A toy robot carries a dummy cannon on its right shoulder. You have the rear half, which also holds the cannon to the robot.

Measure from the fixing point in the torso: a boss for a 2.6 mm screw whose top lies on the plane where the cannon's halves meet. The screw comes from behind. Above it, the torso's rear shell has a notch 11.2 mm deep, 15.1 wide at that plane and 13.9 at its floor, and the torso's roof is 11 mm above the screw. The front half has 5.4 mm bosses 25 mm above the screw, and 44 above and 2.5 outboard, whose tops stop 2 and 12 mm in front of that plane; it carries lamp and leads.

The head turns beside the cannon and sweeps a 35 mm radius about an axis 49 mm inboard of the screw. Children will lift the 1.6 kg robot by the cannon, and the test pull is 90 N upward. The finish has to pass for steel. 60,000 a year.

The pull has to reach the torso's boss, so cannon and post are one moulding; a separate bracket would add a joint in the load path. It is ABS with 2 mm walls, injection moulded and sprayed silver.

The post is 14 mm wide, 13.6 at its back by the draft, and fills the notch. A flat tab 2.4 mm thick would bend fore and aft. With a 2 mm flange all round, 11 mm deep, the same web is about 45 times as stiff, and the open back still draws from the mould. The screw goes through the web by a 2.9 mm hole.

Above the roof the post runs into a pedestal 20 mm wide and then the cannon's body, 27 mm wide and 22 deep behind the joint. Two 8.6 mm wells take the front half's bosses and its screws from behind.

Cooling ribs along top and inner flank give it detail. The inner ones end 12.8 mm from the screw, which leaves the head about 1 mm.

The part in build123d (millimetres):

```python
"""Cannon back, drawn in its place on the robot: x = 0 is the head's axis, y = 0 the plane where the halves meet, z = 0 the floor.
The back is +y, outboard is -x, and the brief's fixing screw is at x = -49, z = 380."""

import math
from bisect import bisect
from functools import cache
from itertools import accumulate
from typing import NamedTuple
from build123d import *

FRONT, BACK = -1, 1  # the two halves of a shell
WALL = 2.0
DRAFT, PIN_DRAFT, CORE_DRAFT, SHELL_DRAFT = 1.0, 0.7, 0.6, 1.5
SECTIONS, SEAM = 24, 90  # sections of a loft; where a revolve starts
PLAY = 0.2
SCREW_LENGTH = 8
PILOT_D = 2.1
CLEAR_D = 2.9
BOSS_D = 5.4
BOSS_LONGEST = 16
WELL_D = 8.6
WELL_BORE = 5.8
REGISTER = 1.2
CANNON_SCREW = (-49, 380)
TAB = 2.4
CHANNEL_HALF = 7
CHANNEL_DEEP = 11
Y = Vector(0, 1, 0)
Z = Vector(0, 0, 1)
SPOT = {"X": lambda u, v, w: Vector(w, u, v), "Y": lambda u, v, w: Vector(u, w, v), "Z": lambda u, v, w: Vector(u, v, w)}
CUT = Mode.SUBTRACT


def sin(a):
    return math.sin(math.radians(a))


def cos(a):
    return math.cos(math.radians(a))


def tan(a):
    return math.tan(math.radians(a))


def rect(u0, u1, v0, v1, r=0):
    return (u0, v0, r), (u1, v0, r), (u1, v1, r), (u0, v1, r)


def outline(axis, points, w, grow=0.0):
    """A closed wire through corners (u, v) or (u, v, radius) at the level w, moved outward by grow."""
    corners = [Vector(p[0], p[1]) for p in points]
    hand = math.copysign(1, sum(a.cross(b).Z for a, b in zip(corners, corners[1:] + corners[:1])))
    arcs, edges = [], []
    for k, (c, p) in enumerate(zip(corners, points)):
        a, b = (c - corners[k - 1]).normalized(), (corners[(k + 1) % len(corners)] - c).normalized()
        turn = math.atan2(a.cross(b).Z, a.dot(b))
        out = (a + b).normalized().cross(Z) * hand
        c, r = c + out * (grow / math.cos(turn / 2)), p[2] if len(p) > 2 else 0
        way = math.copysign(1, turn * hand)
        r = r and max(r + way * grow, 0.1)
        run = r * math.tan(abs(turn) / 2)
        arcs.append([SPOT[axis](q.X, q.Y, w) for q in (c - a * run, c - out * (way * r * (1 / math.cos(turn / 2) - 1)), c + b * run)])
    for arc, after in zip(arcs, arcs[1:] + arcs[:1]):
        if (arc[2] - arc[0]).length > 1e-5:
            edges.append(Edge.make_three_point_arc(*arc))
        if (after[0] - arc[2]).length > 1e-5:
            edges.append(Edge.make_line(arc[2], after[0]))
    return Wire(edges)


def slab(axis, points, w0, w1, draft=DRAFT, grow=0.0):
    """An outline extruded from w0, where it has its size, to w1; it narrows by the draft (widens, if that is negative)."""
    base = outline(axis, points, w0, grow)
    if not draft:
        return Solid.extrude(Face(base), SPOT[axis](0, 0, w1 - w0))
    return Solid.make_loft([base, outline(axis, points, w1, grow - abs(w1 - w0) * tan(draft))], ruled=True)


def turned(axis, u, v, profile):
    """A profile of (diameter, level) pairs, revolved about the line through (u, v). It is closed over the axis."""
    ends = [(0, profile[0][1])] * bool(profile[0][0]) + list(profile) + [(0, profile[-1][1])] * bool(profile[-1][0])
    spots = [SPOT[axis](u + d / 2 * cos(SEAM), v + d / 2 * sin(SEAM), w) for d, w in ends]
    return Solid.revolve(Face(Wire.make_polygon(spots)), 360, Axis(SPOT[axis](u, v, 0), SPOT[axis](0, 0, 1)))


def post(axis, u, v, d, w0, w1, draft=PIN_DRAFT):
    """A round post or hole of diameter d at w0; it narrows toward w1 by the draft (widens, if that is negative)."""
    return turned(axis, u, v, [(d, w0), (d - 2 * abs(w1 - w0) * tan(draft), w1)])


def joined(*solids):
    return solids[0].fuse(*solids[1:]) if len(solids) > 1 else solids[0]


class Form(NamedTuple):
    """A smooth body along Z that is parted at y = 0. Rows: z, x from, x to, depth to the front, depth to the back, fullness (2 an ellipse, 5 nearly square).
    An end is left open, with a rim of that draft, or closed by (length, roundness from the front: 1 a dome and 0.2 nearly square, fullness from the side)."""

    rows: tuple
    start: tuple = None
    end: tuple = None
    rim: float = DRAFT


class Block(NamedTuple):
    """A flat-faced body that is parted at y = 0: its outline (x, z), its depths to the front and back, the radius of its edge, and its draft."""

    corners: tuple
    front: float
    back: float
    edge: float
    draft: float = SHELL_DRAFT


class Drum(NamedTuple):
    """A round body whose axis, X or Z, lies in the parting: its place across (z or x), its diameter, and its ends."""

    axis: str
    across: float
    d: float
    start: float
    end: float


def eased(rows, count):
    """Rows at even steps on curves through the given ones, which never overshoot."""
    steps = [math.hypot(b[0] - a[0], max(abs(v - u) for u, v in zip(a[1:-1], b[1:-1]))) for a, b in zip(rows, rows[1:])]
    rates = [[(v - u) / h for u, v in zip(a, b)] for a, b, h in zip(rows, rows[1:], steps)]
    slopes = [rates[0], *([2 * p * q / (p + q) if p * q > 0 else 0 for p, q in zip(a, b)] for a, b in zip(rates, rates[1:])), rates[-1]]
    out = []
    for i in range(count):
        s, k = i * sum(steps) / (count - 1), 0
        while k < len(steps) - 1 and s > steps[k]:
            s, k = s - steps[k], k + 1
        t, h = s / steps[k], steps[k]
        out.append(
            tuple(
                (1 + 2 * t) * (1 - t) ** 2 * a + t * (1 - t) ** 2 * h * p + t * t * (3 - 2 * t) * b + t * t * (t - 1) * h * q
                for a, b, p, q in zip(rows[k], rows[k + 1], slopes[k], slopes[k + 1])
            )
        )
    return out


@cache
def stations(form, side, wall, count):
    """Rows (z, x from, x to, depth, fullness) of one half, wall inside the outer face, with its ends closed."""
    rows = [(z, x0, x1, front if side == FRONT else back, n) for z, x0, x1, front, back, n in form.rows]
    near = [(rows[max(k - 1, 0)], rows[min(k + 1, len(rows) - 1)]) for k in range(len(rows))]
    rows = [
        (r[0], *(r[i] + way * wall * math.hypot(1, (b[i] - a[i]) / (b[0] - a[0])) for i, way in ((1, 1), (2, -1), (3, -1))), r[4])
        for r, (a, b) in zip(rows, near)
    ]
    for way, closing in ((1, form.start), (-1, form.end)):
        (z, x0, x1, deep, n), *rest = rows[::way]
        if closing:
            length, round_, full = closing
            lean, ends = deep * tan(2 * SHELL_DRAFT), []
            for f in (-0.7 / deep, 0.03, 0.1, 0.2, 0.35, 0.5, 0.65, 0.78, 0.88, 0.95, 0.985, 1):
                half = (x1 - x0) / 2 * ((max(f, -0.03) + 0.08) / 1.08) ** round_
                rise = (length - wall - lean) * (1 - (1 - max(f, 0) ** full) ** (1 / full)) + lean * f
                ends.append((z + way * (wall + rise), (x0 + x1) / 2 - half, (x0 + x1) / 2 + half, deep * f, n))
        else:
            ends = [(z - way * (1 + wall), x0, x1, deep, n)]
        rows = (ends + rest)[::way]
    return eased(rows, count)


def arch(n, count=12):
    """Evenly spaced points over the upper half of a unit superellipse, and their spacing."""
    turns = [k * math.pi / 300 for k in range(1, 300)]
    fine = [1 + 0j, *(complex(math.copysign(abs(math.cos(t)) ** (2 / n), math.cos(t)), math.sin(t) ** (2 / n)) for t in turns), -1 + 0j]
    run = [0, *accumulate(abs(b - a) for a, b in zip(fine, fine[1:]))]
    spots = [(bisect(run, s := run[-1] * k / count) - 1, s) for k in range(1, count)]
    return [fine[0], *(fine[i] + (fine[i + 1] - fine[i]) * (s - run[i]) / (run[i + 1] - run[i]) for i, s in spots), fine[-1]], run[-1] / count


@cache
def skin(form, side, wall=0.0, past=1.0):
    """One half of a form, wall inside its outer face, lofted from a little past the parting. Its flanks lean in by the draft."""
    if isinstance(form, Drum):
        d, w0, w1 = form.d - 2 * wall, form.start + wall, form.end - wall
        lean, (u, v) = d / 2 * tan(SHELL_DRAFT), (0, form.across) if form.axis == "X" else (form.across, 0)
        return turned(form.axis, u, v, [(0, w0), (d, w0 + lean), (d, w1 - lean), (0, w1)])
    if isinstance(form, Block):
        top = side * ((form.front if side == FRONT else form.back) - wall)
        block = slab("Y", form.corners, -side * past, top, form.draft, past * tan(form.draft) - wall)
        return block.fillet(max(form.edge - wall, 0.5), block.edges().filter_by_position(Axis.Y, top - 0.01, top + 0.01))
    wires = []
    for z, x0, x1, deep, n in stations(form, side, wall, SECTIONS):
        half, high, (curve, step) = (x1 - x0) / 2, deep + past, arch(n)
        lean = min(high * tan(SHELL_DRAFT), half / 2)
        points = [Vector((x0 + x1) / 2 + p.real * (half - lean * p.imag), side * (p.imag * high - past), z) for p in curve]
        ways = [Vector(-lean, way * side * high, 0) * step for way in (1, -1)]
        wires.append(Wire([Edge.make_spline(points, ways, parameters=list(range(len(points))), scale=False), Edge.make_line(points[-1], points[0])]))
    return Solid.make_loft(wires)


def depth(forms, side, x, z, wall=0.0):
    """How far the outermost of these forms stands from the parting at (x, z)."""
    found = [0]
    for form in forms:
        if not isinstance(form, Form):
            found += [side * point.Y for point, _ in skin(form, side, wall).find_intersection_points(Axis((x, 0, z), Y))]
            continue
        rows = stations(form, side, wall, 120)
        for a, b in zip(rows, rows[1:]):
            if a[0] <= z < b[0]:
                _, x0, x1, deep, n = (p + (q - p) * (z - a[0]) / (b[0] - a[0]) for p, q in zip(a, b))
                found.append(deep * max(1 - abs((2 * x - x0 - x1) / (x1 - x0 - deep * tan(SHELL_DRAFT))) ** n, 0) ** (1 / n))
    return max(found)


def skins(forms, side, wall=0.0):
    return [skin(form, side, wall, 1 + wall / 4 + k / 5) for k, form in enumerate(forms)]


def bodies(forms, side, wall=0.0):
    """The halves of several forms as one solid."""
    return joined(*skins(forms, side, wall))


def beyond(side, level=0.0):
    """All that lies on the other side of the parting."""
    return slab("Y", rect(-600, 600, -600, 600), level, level - side * 200, 0)


class Shell(NamedTuple):
    """A hollow link of two moulded halves: its forms, the places (x, z) of the screws that go in from behind, and its longest boss."""

    forms: tuple
    screws: tuple
    boss: float = BOSS_LONGEST


def open_ends(forms, side):
    """Wedges that trim the open ends of the forms, with draft."""
    ends = [(form.rows[k][0], way, tan(form.rim)) for form in forms if isinstance(form, Form) for k, way, closed in ((0, -1, form.start), (-1, 1, form.end)) if not closed]
    return [
        slab(
            "X",
            [(-side * 10, z + way * 10 * lean), (side * 80, z - way * 80 * lean), (side * 80, z + way * 6), (-side * 10, z + way * 6)],
            -200, 200, 0,
        )
        for z, way, lean in ends
    ]


@cache
def envelope(forms, side):
    """The inside of a half shell out to the middle of its wall, with all that lies past its parting."""
    mid = bodies(forms, side, WALL / 2)
    return joined(mid.cut(*ends) if (ends := open_ends(forms, side)) else mid, beyond(side))


def hollow(forms, side):
    """What is taken from a half body to leave its wall."""
    return [bodies(forms, side, WALL), beyond(side), *open_ends(forms, side)]


def within(forms, side, features):
    """Bosses and ribs, ended inside the wall of the half shell."""
    return list(joined(*features).intersect(envelope(forms, side)).solids())


@cache
def seat_level(shell, x, z):
    """The y at which a front boss meets its well: 2 mm in front of the parting, unless the boss would be too long or too short."""
    room = round(depth(shell.forms, FRONT, x, z, WALL))
    return max(min(-2, shell.boss - room), SCREW_LENGTH - room)


def screw_bosses(shell, side):
    """In front, bosses; behind, wells whose tips take the bosses and line the halves up."""
    if side == FRONT:
        return [post("Y", x, z, BOSS_D, seat_level(shell, x, z), -70, -PIN_DRAFT) for x, z in shell.screws]
    return [post("Y", x, z, WELL_D, seat_level(shell, x, z) - REGISTER, 70, -PIN_DRAFT) for x, z in shell.screws]


def pilot(forms, side, x, z, level, d=PILOT_D):
    """The cored hole of a boss, from its top at that level down to the wall, or as deep as a core pin may go."""
    floor = min(depth(forms, side, x + u, z + v, WALL) for u, v in ((d / 2, 0), (-d / 2, 0), (0, d / 2), (0, -d / 2)))
    return post("Y", x, z, d + tan(CORE_DRAFT), level - side / 2, side * min(floor, side * level + 9 * d), CORE_DRAFT)


def well_bore(x, z, seat, deep):
    """The socket for a boss, with its lead-in; the screw's clearance hole; and the way for its head and the driver."""
    socket, floor = BOSS_D + PLAY, seat + WALL
    mouth = [(socket + 0.6, seat - REGISTER - 0.1), (socket, seat - REGISTER + 0.4), (socket, seat)]
    return turned("Y", x, z, [*mouth, (CLEAR_D, seat), (CLEAR_D, floor), (WELL_BORE, floor), (WELL_BORE + 2 * deep * tan(PIN_DRAFT), floor + deep)])


def screw_holes(shell, side):
    levels = [(x, z, seat_level(shell, x, z)) for x, z in shell.screws]
    return [pilot(shell.forms, FRONT, x, z, y) if side == FRONT else well_bore(x, z, y, 100) for x, z, y in levels]


CANNON_BODY, PEDESTAL = Block(rect(-65, -38, 417, 446, 7), 30, 22, 4), Block(rect(-59, -39, 391.5, 424, 5), 17, 15, 3)
CANNON = Shell((CANNON_BODY, PEDESTAL), ((-49, 405), (-51.5, 424)))


def bars(x0, x1, heights, width, r=0):
    return [rect(x0, x1, z, z + width, r) for z in heights]


CANNON_TOP_RIBS = [rect(x, x + 2.4, 444, 448.5) for x in (-59, -52.7, -46.4)]
CANNON_SIDE_RIBS = bars(-40, -36.2, range(424, 437, 6), 2.4)


def cannon_ribs(side):
    """Cooling ribs along the top and the inner flank."""
    deep = (CANNON_BODY.front if side == FRONT else CANNON_BODY.back) - 7
    return [*(slab("Y", edge, 0, side * deep) for edge in CANNON_TOP_RIBS), *(slab("Y", edge, 0, side * (deep - 6)) for edge in CANNON_SIDE_RIBS)]


def channel(edge):
    """A web with a flange all round it, open to the back."""
    return slab("Y", edge, 0, CHANNEL_DEEP).cut(slab("Y", edge, TAB, CHANNEL_DEEP + 1, -DRAFT, -WALL))


def post_foot(x, z):
    """The end of a post, round its screw."""
    return (x - CHANNEL_HALF, z - 6, 4), (x + CHANNEL_HALF, z - 6, 4)


forms, (x, z) = CANNON.forms, CANNON_SCREW
with BuildPart() as part:
    add(bodies(forms, BACK))
    add([*cannon_ribs(BACK), channel((*post_foot(x, z), (x + CHANNEL_HALF, 397), (x - CHANNEL_HALF, 397)))])
    add(hollow(forms, BACK), mode=CUT)
    add(within(forms, BACK, screw_bosses(CANNON, BACK)))
    add([*screw_holes(CANNON, BACK), post("Y", x, z, CLEAR_D, -1, 4, 0)], mode=CUT)

result = part.part
```
